Clean nitrogen at up to 2 bar goes from a hand valve to a port on a pump's hot casing, and the two are joined by this part in each of 1,000 pumps a year. Take the corner of the elbow at the casing port as origin, z up: the elbow looks up and stops a 6 mm tube at z = 10, while the valve's fitting, at x = −58.5 mm and y = 0, also looks up and stops it at z = −16; each needs 24 of straight tube. There is room from y = −22 to 19 and up to z = 93, and the tube is fitted after both ends are fixed.

Both fittings look up, so the simplest line is a hairpin that drops onto both from above. It lies in one plane, y = 0, with two right-angle bends.

I use annealed 316L tube, 6 x 1: it stays clean inside, stands the casing's heat, and its 4 mm bore is ample for a few litres a minute. A plastic hose would have to make the same turn beside hot iron.

- **Bends of 12:** two diameters, made with one tool.
- **Height 46:** the fitting's 10, the 24 of straight tube and the bend's 12 add up to exactly this. A lower hairpin would put the bend into the nut's straight length.
- **Long leg:** the valve's stop lies 26 lower, so this side has 50 straight.

The top of the tube reaches z = 49, well inside the room.

The model, in build123d:

```python
"""Dilution tube."""

import math
from build123d import *

WINDOW_X = -131.5
WINDOW_Z = 147
PUMP_Y = 10
PUMP_Z = 132
DILUTION_X = -73
DILUTION_Z = 47
PLATE_W = 168
PAD = 2
PLATE_SIDE = PLATE_W / 2 + PAD
GAS_D = 6
TUBE_WALL = 1
GRIP = 12
TUBE_STOP = 10  # from a fitting's corner, or a straight one's port face, to the tube's end
BRACKET_T = 5
PLUG_VALVE_BODY = 20
PLUG_VALVE_L = 56
PLATE_FRONT = PUMP_Y - PLATE_SIDE
PLUG_VALVE_Y = PLATE_FRONT - BRACKET_T - PLUG_VALVE_BODY / 2
DILUTION_TOP = 225
DILUTION_LINE = [(DILUTION_X, PLUG_VALVE_Y, PUMP_Z + DILUTION_Z), (DILUTION_X, PLUG_VALVE_Y, DILUTION_TOP), (WINDOW_X, PLUG_VALVE_Y, DILUTION_TOP),
                 (WINDOW_X, PLUG_VALVE_Y, WINDOW_Z + PLUG_VALVE_L / 2 - GRIP - TUBE_STOP)]


def heading(line):
    """The way in which a line leaves its first fitting."""
    return (Vector(line[1]) - Vector(line[0])).normalized()


def centre_line(line, radius, origin):
    """A line's path from tube stop to tube stop, with its corners bent."""
    points = [Vector(p) - Vector(origin) for p in line]
    points[0] += heading(line) * TUBE_STOP
    points[-1] += heading(line[::-1]) * TUBE_STOP
    with BuildLine() as path:
        last = points[0]
        for before, corner, after in zip(points, points[1:], points[2:]):
            come, go = (corner - before).normalized(), (after - corner).normalized()
            lead = radius * math.tan(math.radians(come.get_angle(go)) / 2)
            if (corner - last).length > lead + 0.01:
                Line(last, corner - come * lead)
            last = corner + go * lead
            TangentArc(corner - come * lead, last, tangent=come)
        Line(last, points[-1])
    return path.wire(), Plane(points[0], z_dir=heading(line))


line = DILUTION_LINE
d = GAS_D
radius = 2 * GAS_D
wall = TUBE_WALL

path, start = centre_line(line, radius, line[0])
with BuildPart() as part:
    with BuildSketch(start):
        Circle(d / 2)
        if wall < d / 2:
            Circle(d / 2 - wall, mode=Mode.SUBTRACT)
    sweep(path=path)

result = part.part
```
